A prosthetic socket must be tilted and locked on top of a powered knee, with the clinic's usual tools.

Datum: the base of the knee's pyramid, on its axis.

- Pyramid: domed seat of R22 centred 13.5 mm below the datum. Four flanks lean outward by 15° from a 12.8 mm square neck at 6.5 mm; the top is at 16.5 mm.
- Standard M8 set screws, tightened to 15 N m with a 4 mm key, bear square on the flanks at 11.5 mm height.
- Tilt: at least ±5° in both directions.
- Above: a flat plate at 17 mm with M6 threads on a 36 mm square, and an 18 mm recess, 1.5 mm deep, in the middle.
- Room: a 54 mm square.
- Load: 770 N down and 100 N m in a stumble.
- Dry indoor use, near skin. Ten a year.

Small screw tips and short threads carry the whole moment, so the material must be hard. I use stainless 420, hardened and tempered to 34 HRC after machining.

The piece is turned first: a domed seat of R22 and a 37 mm boss under a 4 mm plate. The plate is then milled to a 48 mm square with R7 corners and four 6.6 mm holes.

A pocket 25.4 mm square gives the tilt. At 7° the pyramid's top moves 30 × sin 7° = 3.7 mm sideways, and its 9 mm half width then just stays inside 12.7 mm. The four M8 threads are drilled in a jig, tipped by 15° so that the screws meet the flanks square. The boss leaves about 6 mm of thread for each.

In a stumble the two far M6 screws pull with about 1.2 kN each. Over the 7 mm to the boss, that bends the plate's corner with about 100 MPa, of about 850.

CAD program (OpenSCAD, mm):

```openscad
// Socket receiver.

$fn = 96;
eps = 0.01;

M6_CLEARANCE = 6.6;
DOME_R = 22;
DOME_DROP = 13.5;
PYRAMID_NECK = 12.8;
FLANK = 15;
ROOT_Z = 6.5;
RECEIVER_RIM = 2.2;
RECEIVER_BORE = 23;
// room for 7 degrees of tilt
POCKET_W = 25.4;
POCKET_R = 7;
POCKET_Z = 17.5;
// four M8 set screws, and where they meet the flanks
PINCH_D = 8;
PINCH_Z = 11.5;
// four-hole plate: M6 on a 36 mm square
SOCKET_RECEIVER_D = 37;
FOUR_HOLE = 36;
FOUR_HOLE_W = 48;
FOUR_HOLE_R = 7;
FOUR_HOLE_Z = [13, 17];
SLOPE = tan(FLANK);
RIM_CHAMFER = 0.5;
ARC_STEPS = 12;

function flank_x(z) = PYRAMID_NECK / 2 + (z - ROOT_Z) * SLOPE;

// The points of a receiver's seat, from its bore to its rim.
function dome_seat() =
    let (bore_angle = acos(RECEIVER_BORE / 2 / DOME_R),
         rim_angle = asin((RECEIVER_RIM + DOME_DROP) / DOME_R))
    [for (k = [0 : ARC_STEPS])
        let (a = bore_angle + (rim_angle - bore_angle) * k / ARC_STEPS)
        [DOME_R * cos(a), k == ARC_STEPS ? RECEIVER_RIM : DOME_R * sin(a) - DOME_DROP]];

module rounded_square(w, r) {
    offset(r = r) square(w - 2 * r, center = true);
}

// The square pocket and the four threads for the set screws.
module receiver_cuts() {
    linear_extrude(POCKET_Z) rounded_square(POCKET_W, POCKET_R);
    for (turn = [0 : 90 : 270])
        rotate([0, 0, turn])
            translate([flank_x(PINCH_Z), 0, PINCH_Z])
                rotate([0, 90 + FLANK, 0])
                    cylinder(d = PINCH_D, h = 20);
}

module socket_receiver_section() {
    under = FOUR_HOLE_Z[0];
    top = FOUR_HOLE_Z[1];
    corners = ceil(sqrt(2) * (FOUR_HOLE_W - 2 * FOUR_HOLE_R) + 2 * FOUR_HOLE_R);
    polygon(concat(dome_seat(), [
        [SOCKET_RECEIVER_D / 2 - RIM_CHAMFER, RECEIVER_RIM],
        [SOCKET_RECEIVER_D / 2, RECEIVER_RIM + RIM_CHAMFER],
        [SOCKET_RECEIVER_D / 2, under],
        [corners / 2, under],
        [corners / 2, top],
        [RECEIVER_BORE / 2, top]
    ]));
}

module receiver() {
    difference() {
        intersection() {
            rotate_extrude() socket_receiver_section();
            linear_extrude(FOUR_HOLE_Z[1] + eps) rounded_square(FOUR_HOLE_W, FOUR_HOLE_R);
        }
        receiver_cuts();
        for (x = [-1, 1], y = [-1, 1])
            translate([x * FOUR_HOLE / 2, y * FOUR_HOLE / 2, FOUR_HOLE_Z[0] - 1])
                cylinder(d = M6_CLEARANCE, h = FOUR_HOLE_Z[1] - FOUR_HOLE_Z[0] + 2);
    }
}

receiver();
```
